Two panel sockets, for a chuck's heater and its temperature sensor, must ride on the chuck's foot as it turns. Measure x outward from the chuck's axis, y sideways and z up from the foot's underside. The foot is a disc of radius 52.5 and offers a flat at x 50, 32 mm wide and 8 high, with two M3 threads at y ±10, z 4.5. Directly below z 0 lies a plate that the foot turns on and that must not be rubbed. A levelling plate of radius 50 fills z 9 to 18, and an insulator of radius 95 begins at z 52. The sockets screw in with M16 x 1.5 and M10 x 0.75, each 8 mm long, and have hexagons of 18 and 13 mm. Leads are soldered behind them. Plugs may be pulled with 50 N. The need is 60 a year.

The sockets want 8 mm of thread, so the upright wall is 8 mm thick, from x 57 to 65. A foot 7 mm deep and 36 wide reaches back from it to the flat, and stands 2 mm past it on either side, where the round rim falls away. Both are milled from one piece of aluminium, and the sockets screw straight into it without nuts.

Both sockets sit at z 27. The larger thread then begins at z 19, just above the levelling plate, so its leads have a free way in. They are 23 mm apart, which leaves 5 mm between the hexagons' corners.

The wall ends at z 49, 3 mm under the insulator, and starts at z 0.5, so it doesn't rub below.

A pull of 50 N acts 26.5 mm above the lower edge, the screws only 4 mm. The two M3 screws share 50 x 26.5 / 4 = 331 N, which even one of them would bear. The heads are sunk.

The part in build123d (millimetres):

```python
"""Socket plate. About the chuck's axis; it is screwed to the flat on the chuck's foot, clear of the plate that the foot turns on."""

import itertools
from build123d import *

RIGHT = (1, 0, 0)
HERE = Location()
CUT = Mode.SUBTRACT


def pm(half, about=0):
    return (about - half, about + half)


def grid(xs, ys, zs):
    return list(itertools.product(*(v if isinstance(v, (tuple, list, range)) else (v,) for v in (xs, ys, zs))))


def facing(at, way, x_dir=None):
    return Plane(origin=at, x_dir=x_dir, z_dir=way).location


METRIC = {2: (0.4, 2.4, 3.8, 4.3, 1.5), 3: (0.5, 3.4, 5.5, 6.2, 2.5), 4: (0.7, 4.5, 7, 8, 3), 5: (0.8, 5.5, 8.5, 9.5, 4),
          6: (1, 6.6, 10, 11, 5), 8: (1.25, 9, 13, 14.5, 6), 10: (1.5, 11, 16, 18, 8), 12: (1.75, 13.5, 18, 20, 10)}
HEAD_SINK = 0.4  # a cap head lies this far under the face
CHUCK_FOOT_T = 8
SOCKET_PLATE_X = (57, 65)
SOCKET_PLATE_Y = (-38, 42)
SOCKET_PLATE_H = 49
SOCKET_Y = 27
SOCKET_Z = 27
SOCKET_PLATE_T, SOCKET_FLAT, SOCKET_FLAT_W = SOCKET_PLATE_X[1] - SOCKET_PLATE_X[0], 50, 36  # the wall's thickness, the x of the flat on the chuck's foot, and the width of this part's own foot
SENSOR_SOCKET_Y = 4
SENSOR_SOCKET_THREAD = (10, 0.75, SOCKET_PLATE_T)
SOCKET_PLATE_SCREWS = grid(SOCKET_PLATE_X[1], pm(10), CHUCK_FOOT_T / 2 + 0.5)


def prism(axis, outline, span, mode=Mode.ADD, on=HERE):
    """Extrudes an outline along an axis. Corners are (y, z), (x, z) or (x, y); a third number rounds the corner."""
    plane = {"X": Plane.YZ.offset(min(span)), "Y": Plane.XZ.offset(-max(span)), "Z": Plane.XY.offset(min(span))}[axis]
    plane = Plane(on * plane.location)
    with BuildSketch(plane) as sketch:
        Polygon(*[corner[:2] for corner in outline], align=None)
        for u, v, r in (corner for corner in outline if corner[2:] and corner[2]):
            fillet(sketch.vertices().sort_by_distance((u, v, 0))[0], r)
    extrude(sketch.sketch, max(span) - min(span), dir=plane.z_dir, mode=mode)


def oblong(us, vs, r=0):
    return [(us[0], vs[0], r), (us[1], vs[0], r), (us[1], vs[1], r), (us[0], vs[1], r)]


def block(xs, ys, zs, r=0, mode=Mode.ADD, on=HERE):
    prism("Z", oblong(xs, ys, r), zs, mode, on)


def drill(mouths, out, d, depth, on=HERE):
    with Locations([on * facing(mouth, out) for mouth in mouths]):
        Cylinder(d / 2, depth, align=(Align.CENTER, Align.CENTER, Align.MAX), mode=CUT)


def clear(mouths, out, m, depth, on=HERE):
    drill(mouths, out, METRIC[m][1], depth, on)


def counterbore(mouths, out, m, depth, sink=None, on=HERE):
    clear(mouths, out, m, depth, on)
    drill(mouths, out, METRIC[m][3], sink or m + HEAD_SINK, on)


(inner, outer), low = SOCKET_PLATE_X, 0.5
with BuildPart() as part:
    block(SOCKET_PLATE_X, SOCKET_PLATE_Y, (low, SOCKET_PLATE_H))
    block((SOCKET_FLAT, inner), pm(SOCKET_FLAT_W / 2), (low, CHUCK_FOOT_T))
    drill([(outer, SOCKET_Y, SOCKET_Z)], RIGHT, 16, SOCKET_PLATE_T)  # M16 x 1.5
    drill([(outer, SENSOR_SOCKET_Y, SOCKET_Z)], RIGHT, SENSOR_SOCKET_THREAD[0], SOCKET_PLATE_T)
    counterbore(SOCKET_PLATE_SCREWS, RIGHT, 3, outer - SOCKET_FLAT)

result = part.part
```
